- Pusher propeller for the left motor of a 17 g toy biplane. Seen from behind it turns clockwise; the right motor turns the other way.
- Shaft: 0.8 mm diameter, standing 5 mm out of the motor's rear face. The motor's holder covers the first 0.8 mm. The propeller must go on without tools for the shaft and come off again with a thin fork.
- Motor: 3.7 V, 32,000 rpm without load, 0.38 mN m continuous, 0.84 mN m at stall.
- Thrust wanted: at least 4 g at full power, flying at 5.2 m/s.
- Room around the shaft: the other propeller's shaft 70.6 mm inboard, lower wing 31 mm below. The upper wing's edge comes within 2 mm ahead of the motor's face.
- It strikes walls, furniture and fingers.
- 100,000 a year.

A blade that hits furniture should bend and recover, so the material is polypropylene, injection moulded in one piece.

The diameter is 48 mm, which leaves about 7 mm to the lower wing. With 25 mm of pitch, 18,800 rpm corresponds to 7.8 m/s, well above the 5.2 m/s of flight, so the blades still pull. I estimate 4.7 g there, on 0.35 mN m at rest; a thrust test must confirm it.

The two cambered blades are widest, 6 mm, at a radius of 13 mm. Their angle follows the pitch but stops at 35° near the hub. Spinning loads are low: 0.06 g at 13 mm pulls 3 N, or about 1.9 MPa on the 1.6 mm² of the root. Edges are 0.5 mm thick, not sharp.

The 3 mm hub has a blind bore with three lands, 0.1 mm under the shaft's diameter. They grip without straining the hub's whole wall. The bore is 3.5 mm deep, so its floor stops the hub 1.5 mm from the motor and leaves 0.7 mm for the fork.

The part in FreeCAD (millimetres):

```python
"""Propeller left. The hub's end toward the motor lies on z = 0, 1.5 mm behind the motor's rear face; +z points to the tail."""

from math import atan, cos, pi, radians, sin
import FreeCAD as App
import Part
from FreeCAD import Vector

LEAD_IN = 0.3
SHAFT_D = 0.8
SHAFT_OUT = 5
PROP_D, PROP_PITCH = 48, 25
HUB_D, HUB_L, HUB_R = 3, 5.2, 0.8
HUB_GAP = 1.5  # to the motor's face, set by the floor of the bore; a fork passes between hub and holder to lever it off
HUB_BORE, HUB_GRIP = 1.1, 0.1  # the shaft beds into three lands in the bore, which spares the hub's wall
BLADE_Z = 3.1  # middle of the blades on the hub
BLADE = [(1, 1.8, 1.3, 0), (4, 2.6, 1.1, 0), (8, 4.6, 0.9, 0.1), (13, 6, 0.8, 0.2), (18, 5.8, 0.8, 0.2), (21.5, 4.4, 0.8, 0), (PROP_D / 2, 1.2, 0.7, -1)]  # radius, chord, thickness, lead
BLADE_STEEPEST, BLADE_CAMBER, BLADE_EDGE = 35, 0.04, 0.5


def blade_chord(radius, chord, lead):
    """Trailing and leading edge of a blade section, for a blade along +x that turns toward +y and blows toward +z."""
    angle = min(atan(PROP_PITCH / (2 * pi * radius)), radians(BLADE_STEEPEST))
    middle, way = Vector(radius, lead, BLADE_Z), Vector(0, cos(angle), -sin(angle))
    return middle - way * (chord / 2), middle + way * (chord / 2)


left_hand = True

sections = []
for radius, chord, thickness, lead in BLADE:
    trail, front = blade_chord(radius, chord, lead)
    middle = (trail + front) * 0.5 - Vector(0, 0, BLADE_CAMBER * chord)
    edge, half = Vector(0, 0, BLADE_EDGE / 2), Vector(0, 0, thickness / 2)
    back = Part.BSplineCurve()
    back.interpolate([front + edge, middle + half, trail + edge])
    sections.append(Part.Wire([
        Part.Arc(trail - edge, middle - half, front - edge).toShape(),
        Part.LineSegment(front - edge, front + edge).toShape(),
        back.toShape(),
        Part.LineSegment(trail + edge, trail - edge).toShape(),
    ]))
blade = Part.makeLoft(sections, True, False, False, 8)

hub = Part.makeCylinder(HUB_D / 2, HUB_L)
hub = hub.makeFillet(HUB_R, [e for e in hub.Edges if e.CenterOfMass.z > HUB_L - 0.01])
prop = hub.multiFuse([blade, blade.rotated(Vector(0, 0, 0), Vector(0, 0, 1), 180)]).removeSplitter()

land = (SHAFT_D - HUB_GRIP) / 2
depth = SHAFT_OUT - HUB_GAP
corners = [Vector(2 * land * cos(radians(a)), 2 * land * sin(radians(a)), 0) for a in (0, 120, 240)]
lands = Part.Face(Part.makePolygon(corners + corners[:1])).extrude(Vector(0, 0, depth))
bore = Part.makeCylinder(HUB_BORE / 2, depth)
bore.rotate(Vector(0, 0, 0), Vector(0, 0, 1), 60)  # keeps the seam out of the arcs between the lands
prop = prop.cut(bore.common(lands))
prop = prop.cut(Part.makeCone(land + LEAD_IN, land / 2, 2 * LEAD_IN))
if left_hand:
    prop = prop.mirror(Vector(0, 0, 0), Vector(0, 1, 0))

result = prop
Part.show(result)
```
